- The outer skin of two air chambers, calf above foot, on the inner side of a knee-high compression stocking. It takes the air's reaction, so it must not stretch round the leg.
- Datum: the floor near the back of the heel, x toward the toes, z up. The panel's top edge slopes from z = 393 in front to 377 behind; it runs down to the foot and forward to x = 202.
- Chamber walls are heat-sealed to its inside. Its margins are sewn to stretch strips in front and behind, and along the foot to a stretch sole.
- Two elbow ports come through it from inside, at about (x, z) = (41, 371) and (53, 141). Their necks are 10 mm and their flanges 18 mm across.
- A control pack's tape is heat-sealed to its outside, within x = −15 to 30 and z = 195 to 305.
- Air at 50 mmHg, 65 mmHg at most: 0.56 N per mm of height.
- No stitch or weld under the foot.
- 20 a year; washable.

Nylon cloth gives only on the bias, so it is cut with one thread running round the calf. There it holds the chambers' shape while the strips beside it stretch. From heel to instep the pull runs 30 to 60° off that thread, so the panel as drawn gives there, which it must not; by how much, a strip cut on the bias and pulled at 0.47 N/mm must show. A second layer of the same cloth must be heat-sealed all over to its outside there, with one thread running from heel to instep and its ends caught in the stitches of both margins. At 0.5 mm thick it sees 0.56 / 0.5 = 1.1 N/mm² at the relief setting, which is little for nylon. Both faces are coated with polyurethane, since walls and ports are sealed to the inside and the pack's tape to the outside.

One piece covers calf and foot. From the heel forward its lower edge stays on the side of the foot, so neither its stitches nor its welds are stood on.

The port holes are 10.2 mm, an easy fit on the 10 mm necks. The 18 mm flange then overlaps the cloth by 3.9 mm all round, inside, where the air presses the joint shut. The panel lies flat round each port and rises to about 2.5 mm off the wall between the welds, as with a light filling. It is eased into folds below the cuff and at ankle and instep. So it is drawn, as worn; it is cut to the shape that it has with its chambers empty, flat on their walls. A pattern taken from the drawn shape would be some millimetres too wide and leave the stocking slack.

CAD program (CadQuery, mm):

```python
"""Inner panel."""

import cadquery as cq
import math

LAST = [
    (101, 410, -40, 396, -56, 56, -12, 0, 0, 2.1, 2.1),
    (100, 396, -40, 373, -57, 57, -12, 0, 0, 2.1, 2.1),
    (97, 336, -40, 326, -57, 58, -6, 0, 0, 2.2, 2.1),
    (94, 280, -35, 278, -54, 55, -2, 0, 0, 2.2, 2.1),
    (89, 222, -22, 220, -45, 46, -4, 0, 0, 2.2, 2.1),
    (85, 166, -8, 156, -36, 37, -6, 0, 0, 2.1, 2.0),
    (87, 140, -6, 122, -34, 34, -4, 0, 5, 2.0, 2.0),
    (93, 121, -4, 88, -35, 33, -1, 0, 10, 2.0, 2.0),
    (97, 106, -5, 56, -36, 33, 0, 0, 10, 2.0, 2.0),
    (103, 96, -7, 26, -36, 34, 0, 0, 5, 2.0, 2.3),
    (110, 90, 5, 6, -36, 35, 0, 0, -5, 2.0, 2.8),
    (120, 84, 38, 2, -34, 36, 0, 0, -20, 2.0, 3.6),
    (136, 76, 92, 3, -33, 42, 0, 8, -30, 1.9, 3.4),
    (164, 57, 142, 3, -38, 52, 0, 10, -35, 1.8, 3.4),
    (202, 37, 188, 2, -45, 57, 4, 10, -20, 2.2, 3.4),
    (226, 28, 220, 1.6, -45, 32, -12, -4, -15, 2.3, 3.2),
    (247, 22, 245, 2.5, -43, -1, -24, -22, -5, 2.3, 2.8),
    (259, 16, 258, 5, -39, -18, -28, -28, 0, 2.2, 2.2),
    (263, 10.6, 263, 10.4, -33, -26, -29, -29, 0, 2.0, 2.0),
]
PANEL_TOP = 0.9
CHAMBER_TOP = 1.02
DIVIDER = 5
TOE_EDGE = 14
INNER, OUTER = 1, -1
ZONES = {"calf": (CHAMBER_TOP, DIVIDER), "foot": (DIVIDER, TOE_EDGE)}
FRONT_EDGE = {INNER: [62, 61, 55, 54, 51, 43, 38, 33, 27, 22, 20, 18, 17, 17, 20],
              OUTER: [8, 7, 1, -3, -2, 8, 16, 19, 20, 20, 20, 20, 19, 14, 15]}
BACK_EDGE = {INNER: [160, 160, 160, 160, 160, 161, 164, 165, 164, 155, 138, 129, 126, 126, 125],
             OUTER: [156, 156, 155, 151, 141, 129, 126, 128, 131, 132, 130, 125, 121, 120, 120]}
STITCH_IN = 7
KNIT, WALL, PANEL = 0.5, 0.5, 0.5  # thickness of stocking, chamber wall and green panel
SEWING, WELD = STITCH_IN + 2, 4  # the panel's sewing margin and the weld inside it
SWELL, RISE = 2.5, 16  # depth of the lightly filled chambers, and the width over which they rise
FOLDS = [((1.35, 122), (1.35, 95)), ((5.35, 124), (5.4, 88)), ((6.35, 134), (6.4, 86)), ((6.5, 100), (6.35, 52)), ((6.7, 118), (7.3, 90)), ((6.95, 83), (6.9, 57)),
         ((7.65, 79), (7.25, 48)), ((9.6, 60), (10.6, 32)), ((11, 66), (11.4, 34)), ((12.1, 70), (12.35, 36)), ((12.75, 64), (12.85, 36))]
FOLD_HIGH, FOLD_HALF = 1.4, 5
PORTS = {("calf", INNER): ((1.33, 81), (2.3, 84)), ("foot", INNER): ((5.7, 75), (4.3, 68)),
         ("calf", OUTER): ((1.4, -100), (1.45, -120)), ("foot", OUTER): ((5.7, -76), (5.5, -106))}
PORT_LIFT, PORT_BLEND = 1.3, 9  # the chamber's depth under a port, and the width over which its flat blends out
END_RAMP, SIDE_RAMP = 2, 3  # the width over which that flat falls to a weld
PORT_FLANGE = 18
PORT_HOLE = 10.2


def cache(function):
    """Keep the function's results, so that each is worked out once."""
    known = {}

    def cached(*args):
        if args not in known:
            known[args] = function(*args)
        return known[args]

    return cached


def blend(values, row):
    """The value between two rows, on a smooth curve through all of them."""
    k = max(0, min(int(row), len(values) - 2))
    t, b, c = row - k, values[k], values[k + 1]
    a = values[k - 1] if k else 2 * b - c
    d = values[k + 2] if k + 2 < len(values) else 2 * c - b
    return b + t * (c - a + t * (2 * a - 5 * b + 4 * c - d + t * (3 * (b - c) + d - a))) / 2


def ease(t):
    t = max(0, min(t, 1))
    return t * t * (3 - 2 * t)


def steps(a, b, count):
    return [a + (b - a) * k / count for k in range(count + 1)]


@cache
def station(row):
    return [blend(column, row) for column in zip(*LAST)]


@cache
def on_last(row, angle):
    xf, zf, xb, zb, inner, outer, yf, yb, widest, nf, nb = station(row)
    c, s = math.cos(math.radians(angle)), math.sin(math.radians(angle))
    n = (nf + nb + (nf - nb) * c) / 2
    r = (abs(c) ** n + abs(s) ** n) ** (-1 / n)
    c, s, middle = r * c, r * s, (inner + outer) / 2
    f = (1 + c + widest / 100 * (1 - c * c)) / 2
    y = middle - s * (outer - inner) / 2 + (1 - s * s) * (yb + (yf - yb) * f - middle)
    return cq.Vector(xb + (xf - xb) * f, y, zb + (zf - zb) * f)


def downward(row, angle):
    return on_last(row + 0.1, angle) - on_last(row - 0.1, angle)


@cache
def normal(row, angle):
    return (on_last(row, angle + 1) - on_last(row, angle - 1)).cross(downward(row, angle)).normalized()


@cache
def outward(row, angle):
    """The step, within the row's section, that goes 1 mm off the last."""
    xf, zf, xb, zb = station(row)[:4]
    square, n = cq.Vector(zf - zb, 0, xb - xf).normalized(), normal(row, angle)
    flat = n - square * n.dot(square)
    return flat * (1 / flat.dot(flat))


def above(row, angle, height):
    return on_last(row, angle) + outward(row, angle) * height


def facing(origin, way, up):
    """A plane whose x runs along way and whose z is as near to up as it can be."""
    way = way.normalized()
    return cq.Plane(origin, way, up - way * way.dot(up))


def panel_edges(side):
    """A panel's front and back edge at a row."""
    return lambda row: (side * blend(FRONT_EDGE[side], row), side * blend(BACK_EDGE[side], row))


@cache
def port_seat(zone, side):
    """The flat under a port, on the inside of the panel; x is the way that its socket points."""
    hole, aim = PORTS[zone, side]
    origin = above(*hole, KNIT + WALL + PORT_LIFT)
    way = above(*aim, KNIT + WALL + SWELL) - origin
    return facing(origin, way if side == INNER else way - normal(*hole) * way.dot(normal(*hole)), normal(*hole))


@cache
def fold_crests():
    """Points along all folds, each with its height."""
    return [(on_last(r0 + (r1 - r0) * t, a0 + (a1 - a0) * t).toTuple(), FOLD_HIGH * math.sin(math.pi * t)) for (r0, a0), (r1, a1) in FOLDS for t in steps(0, 1, 30)]


@cache
def under_panel(row, angle):
    """How far a panel's inside stands off the last: on the knit at its margins, on the wall at the welds, lifted between them, flat at a port."""
    side, zone, here = (INNER if angle > 10 else OUTER), ("calf" if row < DIVIDER else "foot"), on_last(row, angle)
    from_sides = [(here - on_last(row, edge)).Length for edge in panel_edges(side)(row)]
    from_ends = [(on_last(max(row, CHAMBER_TOP), angle) - on_last(end, angle)).Length for end in ZONES[zone]]
    lift = SWELL * math.prod(ease((d - WELD) / RISE) for d in from_ends + [d - SEWING for d in from_sides])
    if side == INNER:
        place = here.toTuple()
        lift *= 1 + max(high * ease(1 - math.dist(crest, place) / FOLD_HALF) for crest, high in fold_crests()) / SWELL
    port, height = port_seat(zone, side), KNIT + WALL * ease(min(from_sides) / SEWING) + lift
    near = 1 - ease(((above(row, angle, height) - port.origin).Length - PORT_FLANGE / 2) / PORT_BLEND)
    if near:
        flat = (port.origin - here).dot(port.zDir) / outward(row, angle).dot(port.zDir)
        height += near * ease((min(from_ends) - WELD) / END_RAMP) * ease((min(from_sides) - SEWING - WELD) / SIDE_RAMP) * (flat - height)
    return height


def patch(rows, edges, base, lift, count, fit):
    """A face over those rows and between the two angles edges(row). It lies lift above base, which is a function of the place."""
    points = [[above(row, a, base(row, a) + lift) for a in steps(*edges(row), count)] for row in rows]
    return cq.Face.makeSplineApprox(points, tol=fit, minDeg=3)


def layer(rows, edges, base, under, over, count, fit):
    """The cloth between two such faces, which keep within fit of their points."""
    inside, outside = (patch(rows, edges, base, lift, count, fit) for lift in (under, over))
    rim = [cq.Face.makeRuledSurface(a, b) for a, b in zip(inside.Edges(), outside.Edges())]
    return cq.Solid.makeSolid(cq.Shell.makeShell([inside, outside, *rim])).fix()


def rows_of(first, last, each):
    return steps(first, last, round(each * (last - first)))


EASY_FIT = 0.06
side = INNER

rows = rows_of(PANEL_TOP, 1.5, 40) + rows_of(1.5, 2, 16)[1:] + rows_of(2, 4, 10)[1:] + rows_of(4, 7, 14)[1:] + rows_of(7, TOE_EDGE - 3, 8)[1:] + rows_of(TOE_EDGE - 3, TOE_EDGE, 14)[1:]
part = cq.Workplane(obj=layer(rows, panel_edges(side), under_panel, 0, PANEL, 56, EASY_FIT))
for zone in ZONES:
    part = part.cut(cq.Workplane(port_seat(zone, side)).workplane(offset=-PORT_LIFT).circle(PORT_HOLE / 2).extrude(2 * PORT_LIFT))

result = part
```
